- Removable lid over the forward electronics bay of a survey float. It also carries two sensor rails.
- Datum: the centre of the opening, x aft, y to starboard.
- Seat: a flat machined frame, 516 × 336 outside and 476 × 296 inside. A 4 mm rubber cord lies in its groove on a line 486 × 306.
- Outside the groove the frame has a solid land 12 mm wide. The hull's inside lies under it, so its M4 threads are blind.
- Rails: 496 long, upright faces at y ±73.5, fixed on top.
- A dome camera, 128 across and centred on y 0, hangs low over the forward end and blocks tools there.
- A lidar mast overhangs the aft end. Its toe covers y ±61 from x 198 aft, 47 mm or more above the lid; its side lidar covers y −61 to −133 from x 238 aft, 76 mm or more above the lid.
- Pressure: 15 kPa from inside in the leak test; IP67 in service.
- Five needed a year.

At 15 kPa the area inside the cord lifts with 486 × 306 × 0.015 = 2.2 kN. Thirty M4 screws share that at 74 N each. Their number is there to press the cord evenly.

- **Plate.** 3 mm 6061-T6, 520 × 340 with 35 mm corners, which overlaps the frame by 2 mm all round. A 90° countersink to 8.96 mm over a 5 mm hole is 2 mm deep and leaves 1 mm of straight hole, so 3 mm is a practical thickness for flush heads.
- **Screws.** They stand 9 mm from the edge, outside the cord and in blind threads, so their holes need no seal. The long sides have nine each at 50 mm. At the forward end the inner pair moves out to y ±67, clear of the camera. At the aft end the mast's toe covers the pair at y ±52, and the side lidar the screw at y −114. No straight driver reaches these three from above with the mast on; they are turned with the short arm of a 2.5 mm hex key, which has 49 mm or more of height there.
- **Process.** The outline is laser-cut. The holes are drilled and countersunk in a jig, so they match the frame.

CAD program (build123d, mm):

```python
"""Fore hatch."""

import math
from build123d import *

def sin(degrees):
    return math.sin(math.radians(degrees))


def cos(degrees):
    return math.cos(math.radians(degrees))


def corners_of(length, width, x=0, y=0):
    """The four corners of a rectangle about x, y."""
    return [(x + i * length / 2, y + j * width / 2) for i in (-1, 1) for j in (-1, 1)]


def row_of(count, pitch, middle=0):
    """Places evenly spaced along a line."""
    return [middle + (k - (count - 1) / 2) * pitch for k in range(count)]


SIDES = (-1, 1)  # port, starboard
HATCH_T, HATCH_W, HATCH_R, HATCH_EDGE = 3, 340, 35, 9
END_SCREWS, HATCH_HOLE_D, HATCH_SINK_D = (-114, -52, 52, 114), 5, 8.96
FORE_HATCH = dict(x=306, length=520, port=row_of(9, 50), starboard=row_of(9, 50), fore=(-114, -67, 67, 114), aft=END_SCREWS)


def hatch_screws(hatch):
    """Screw centres about the hatch's middle: along the sides, across the ends and in the corners."""
    x, y, r = hatch["length"] / 2 - HATCH_EDGE, HATCH_W / 2 - HATCH_EDGE, HATCH_R - HATCH_EDGE
    sides = [(along, s * y) for s, edge in zip(SIDES, ("port", "starboard")) for along in hatch[edge]]
    ends = [(s * x, across) for s, edge in ((-1, "fore"), (1, "aft")) for across in hatch[edge]]
    return sides + ends + corners_of(2 * (x - r + r * cos(45)), 2 * (y - r + r * sin(45)))


def hatch_outline(hatch, inset=0):
    with BuildSketch() as sketch:
        RectangleRounded(hatch["length"] - 2 * inset, HATCH_W - 2 * inset, HATCH_R - inset)
    return sketch.sketch


hatch = FORE_HATCH

with BuildPart() as plate:
    extrude(hatch_outline(hatch), amount=-HATCH_T)
    with Locations(hatch_screws(hatch)):
        CounterSinkHole(HATCH_HOLE_D / 2, HATCH_SINK_D / 2, HATCH_T, counter_sink_angle=90)

result = plate.part
```
